- Closes the filling hole of a flat water tank that slides under a floor robot.
- Datum: the hole's axis, z 0 at the floor of the recess round it.
- Hole: 14 mm through a wall 1.6 mm thick.
- Recess: 24.4 mm across and 2.4 deep, with a 12 mm thumbnail scoop centred 13 mm to one side.
- The robot's underside passes just above the recess, so nothing may stand out of it.
- Below the wall there are 8 mm of free height.
- Keeps in 0.24 l of water when the tank is carried tilted.
- Opened by hand before every mopping, for years. 200,000 a year.

The seal has to close a moulded hole without a thread or a separate ring, so the plug itself is soft. Silicone keeps its spring when it stays squeezed, and water doesn't harm it.

The shank is 14.8 mm in a 14 mm hole, which squeezes it by 5 % all round. Just under the wall a bead swells to 15.6 mm and holds the plug in when the tank is tilted. Below that it tapers to 12.8 mm to find the hole. The shank is hollow, 10.4 mm inside, so the bead can fold inward as a thumb pushes it through.

The flange is 23.6 mm across and 1.8 thick. It lies 0.6 mm below the recess's edge, clear of the robot. The scoop leaves its rim open at one side, where a nail can lift the soft edge.

It is pressed as one round piece. The bead strips out of the mould because the rubber gives.

The part in CadQuery (millimetres):

```python
"""Tank plug."""

import cadquery as cq

# A profile of (radius, z) revolved about the upright axis.
plug = (
    cq.Workplane("XZ")
    .polyline([(0, 0), (0, 1.8), (11.8, 1.8), (11.8, 0), (7.4, 0), (7.4, -1.7), (7.8, -2.1), (7.8, -2.5), (6.4, -4.4), (5.2, -4.4), (5.2, 0)])
    .close()
    .revolve(360, (0, 0, 0), (0, 1, 0))
)

result = plug
```
